Our welding positioner stands on two legs of rectangular steel tube, 160 mm high and 90 wide, with a 12.5 mm wall and outer corners of 16 mm radius. The rear end of each tube is cut square and open. Please design what closes it.

It keeps slag and rubbish out and takes a knock from a pallet truck; it carries nothing else. It need not be airtight. In fact it must not be: the front of the tube is already closed by then, and the air inside gets hot while the frame is welded. It may stand out at most 10 mm behind the tube. The frame is painted afterwards. We need 80 a year.

A flat plate does the whole job, so it is laser-cut from 5 mm S235, tumbled to take off the sharp edges, and welded on.

The outline is 82 x 152 mm with 12 mm corners. That leaves a 4 mm land of tube end showing all round, on which a fillet weld can sit without standing out past the leg's sides. The plate still overlaps the 12.5 mm wall by 8.5 mm, so it can't fall into the tube while it is tacked.

A 6 mm hole, 53 mm below the middle, lets the hot air out; without it the pressure would blow through the last of the weld. The tube's hollow reaches 67 mm below the middle, so the hole opens into it and not against the wall. At 5 mm thick the cap stays well within the 10 mm allowed.

CAD program (CadQuery, mm):

```python
"""Tail cap."""

import cadquery as cq

LEG_W = 90
LEG_H = 160
LEG_R = 16
CAP_T, CAP_LAND = 5, 4
CAP_W = LEG_W - 2 * CAP_LAND
VENT_D = 6

result = (
    cq.Workplane("XY")
    .rect(CAP_W, LEG_H - 2 * CAP_LAND)
    .extrude(CAP_T)
    .edges("|Z")
    .fillet(LEG_R - CAP_LAND)
    .cut(cq.Workplane("XY").center(0, -LEG_H / 3).circle(VENT_D / 2).extrude(CAP_T))
)
```
